One motor of a robot's wrist drives a wheel through this pinion. The wheel has 78 teeth of module 1.5, 12 mm wide, and its axis is 81 mm away. Datum: the wheel's rear face, z forward.

- Needle bearing without inner ring, for a 22 mm shaft: z = −45 to −29. A lip seal for 22 mm sits just behind it.
- Ball bearing 17 × 30 × 7: z = −108 to −101.
- Coupling: bore 17 with a keyway 5 mm wide, from z = −192 to −118. The pinion fills it from −154 forward; the drive shaft comes in from the rear, up to −156. A loose spacer fills the gap to the ball bearing.

Torque is 9 N m steady and about 24 at the peak. The pinion has to go in from the front, through the needle bearing. Oil-lubricated; 1,000 needed each year.

The centre distance fixes the teeth: 2 × 81 / 1.5 − 78 = 30, so 48 mm over the tips. Teeth and shaft are one piece, since a separate gear on 22 mm would need a key beside the bearing. The diameters fall from front to rear, 48, 22 and 17 mm, so the pinion slides in from the front.

At 9 N m the tooth force is 9 / 0.0225 / cos 20° = 426 N. The teeth overhang the needles by 43 mm, and the ball bearing sits 67.5 mm behind them. So the needles carry about 700 N and the ball bearing 270.

The needles run straight on the shank. That calls for a hard surface, as the teeth do, so I use 16MnCr5: turned, hobbed, case-hardened and ground. The tail is a light press in bearing and coupling, with a 28 mm keyseat.

CAD program (CadQuery, mm):

```python
"""A4 pinion. z runs forward from the wrist's centre; the wheel's rear face, the brief's datum, lies at z = -508."""

import math
import cadquery as cq

PRESS = 0.02
BEARING_FIT = 0.011
BREAK = 0.5  # lead-in of turned edges
MODULE = 1.5
INPUT_REAR = -616
WRIST_PINION = 30
WHEEL_W = 12
WHEEL_X = -508
SHAFT_D = 17
PINION_SHANK = 22
PINION_TAIL = -662
KEY_DEPTH = 3
BACKLASH = 0.04  # off each tooth, in modules
SHAFT_KEY = (5, 28)


def polar(r, angle):
    return r * math.cos(math.radians(angle)), r * math.sin(math.radians(angle))


def flank(module, teeth):
    """Radius and half thickness in degrees of a 20 degree involute tooth with backlash, from root to tip."""
    pitch = module * teeth / 2
    base, root, tip = pitch * math.cos(math.radians(20)), pitch - 1.25 * module, pitch + module

    def half(r):
        rolled = [math.tan(a) - a for a in (math.radians(20), math.acos(min(base / r, 1)))]
        return math.degrees((math.pi / 2 - BACKLASH) / teeth + rolled[0] - rolled[1])

    return [(r, half(r)) for r in (root, base, (base + tip) / 2, tip)]


def tooth_gaps(module, teeth, z0, z1):
    """The ring outside a wheel's teeth; a tooth lies on +x."""
    points = flank(module, teeth)
    gaps = cq.Workplane("XY", origin=(0, 0, z0)).circle(module * (teeth / 2 + 2))
    for k in range(teeth):
        up, down = ([polar(r, 360 * k / teeth + side * a) for r, a in points] for side in (-1, 1))
        gaps = gaps.lineTo(*up[0]) if k else gaps.moveTo(*up[0])
        gaps = (
            gaps.lineTo(*up[1])
            .threePointArc(up[2], up[3])
            .lineTo(*down[3])
            .threePointArc(down[2], down[1])
            .lineTo(*down[0])
        )
    return gaps.close().extrude(z1 - z0)


shaft_r = (SHAFT_D + BEARING_FIT) / 2
shank_r = PINION_SHANK / 2
tip_r = MODULE * (WRIST_PINION + 2) / 2
shoulder = INPUT_REAR + 7
front = WHEEL_X + WHEEL_W

blank = (
    cq.Workplane("XZ")
    .polyline([
        (0, PINION_TAIL),
        (shaft_r - BREAK, PINION_TAIL),
        (shaft_r, PINION_TAIL + BREAK),
        (shaft_r, shoulder),
        (shank_r - BREAK, shoulder),
        (shank_r, shoulder + BREAK),
        (shank_r, WHEEL_X),
        (tip_r - BREAK, WHEEL_X),
        (tip_r, WHEEL_X + BREAK),
        (tip_r, front - BREAK),
        (tip_r - BREAK, front),
        (0, front),
    ])
    .close()
    .revolve(360, (0, 0, 0), (0, 1, 0))
)

key_w, key_length = SHAFT_KEY
keyseat = (
    cq.Workplane(cq.Plane(origin=(SHAFT_D / 2 + PRESS, 0, PINION_TAIL + 18), xDir=(0, 0, 1), normal=(1, 0, 0)))
    .slot2D(key_length, key_w)
    .extrude(-(KEY_DEPTH + PRESS))
)

result = blank.cut(keyseat).cut(tooth_gaps(MODULE, WRIST_PINION, WHEEL_X, front))
```
